On a measuring machine, a bridge's foot floats on a stone guide, and one air pad under the stone must pull it down. This part carries that pad from the foot. Datum: centre of the guide's top, x across, y along, z up. The foot's outer face is at x = -69, down to z = -68, with M6 threads at y = ±26, z = -18 and -56. Two M5 screws at y = ±9, z = -16 also pass into the foot and hold a belt bracket against this part's outside. The stone's underside is at z = -150. The pad sits below it at x = 0, y = 0, on an M10 x 1 stud that is threaded from 20 to 44 mm below the stone and takes a 5 mm lock nut. An M4 keeper screw stands at y = -16. The sprung pad presses down with 535 N. The stand's top is at z = -205. Yearly need: 300.

The load hangs 73 mm from the middle of an 8 mm upright, so this is a bending job: 535 x 73 = 39 Nm. An L folded from 8 mm S235 does it in one piece, with no weld to distort.

The plate is 70 mm wide. Its weakest section is at the lower M6 holes, where 57 mm remain: 39,000 / 606 = 64 MPa, well below yield. The 8 mm also gives the M10 x 1 stud eight turns of thread, and the keeper its own M4 thread. The inner bend radius is 12 mm, one and a half times the thickness.

The lower arm ends at x = 15, leaving 10 mm beyond the stud hole. Its underside, at z = -186, clears the stand by 19 mm. Some spring in the L does no harm, since the pad is itself sprung; the stud is simply turned in further. All holes are laser cut or tapped in the flat, and zinc protects the plate.

CAD program (FreeCAD, mm):

```python
"""Hanger. Reaches under the table's edge, where its pad pulls the foot down with 535 N: both top pads stay loaded at the drive's peak thrust"""

import math
import FreeCAD as App
import Part
from FreeCAD import Vector

UP = Vector(0, 0, 1)
BACK = Vector(0, 1, 0)
SIDES = (-1, 1)
TABLE_T = 150
RAIL_W = 66
PAD_GAP = 12
KEEPER_X = -16
STUD_D = 10
SKIRT_T = 24
SKIRT_IN = RAIL_W / 2 + PAD_GAP
SKIRT_OUT = SKIRT_IN + SKIRT_T
HANGER_T, HANGER_W, HANGER_TOP, HANGER_TOE = 8, 70, -7, 15
CLEARANCE = {3: 3.4, 4: 4.5, 5: 5.5, 6: 6.6, 8: 9}


def folded(x, z, top, toe, t, r, depth):
    """Sheet of thickness t, bent to the inner radius r, extruded by depth."""
    y = -depth / 2
    cx, cz = x + t + r, z + t + r
    near, far = (r + t) * math.sqrt(0.5), r * math.sqrt(0.5)
    a, b = Vector(x, y, top), Vector(x, y, cz)
    c, d = Vector(cx, y, z), Vector(toe, y, z)
    e, f = Vector(toe, y, z + t), Vector(cx, y, z + t)
    g, h = Vector(x + t, y, cz), Vector(x + t, y, top)
    edges = [
        Part.LineSegment(a, b).toShape(),
        Part.Arc(b, Vector(cx - near, y, cz - near), c).toShape(),
        Part.LineSegment(c, d).toShape(),
        Part.LineSegment(d, e).toShape(),
        Part.LineSegment(e, f).toShape(),
        Part.Arc(f, Vector(cx - far, y, cz - far), g).toShape(),
        Part.LineSegment(g, h).toShape(),
        Part.LineSegment(h, a).toShape(),
    ]
    return Part.Face(Part.Wire(edges)).extrude(BACK * depth)


def hole(point, d, way):
    """A hole through the sheet, from its outer face at the point."""
    return Part.makeCylinder(d / 2, HANGER_T + 1, point - way * 0.5, way)


x, z = -SKIRT_OUT - HANGER_T, -TABLE_T - PAD_GAP - SKIRT_T
hanger = folded(x, z, HANGER_TOP, HANGER_TOE, HANGER_T, 1.5 * HANGER_T, HANGER_W)

holes = [hole(Vector(0, 0, z), STUD_D, UP)]
# Their tips stand loosely in the backs of the rail pads, and keep these from turning or dropping out.
holes.append(hole(Vector(0, KEEPER_X, z), 4, UP))
for s in SIDES:
    for bolt_z in (-18, -56):
        holes.append(hole(Vector(x, s * 26, bolt_z), CLEARANCE[6], Vector(1, 0, 0)))
    holes.append(hole(Vector(x, s * 9, -16), CLEARANCE[5], Vector(1, 0, 0)))

result = hanger.cut(holes)
Part.show(result)
```
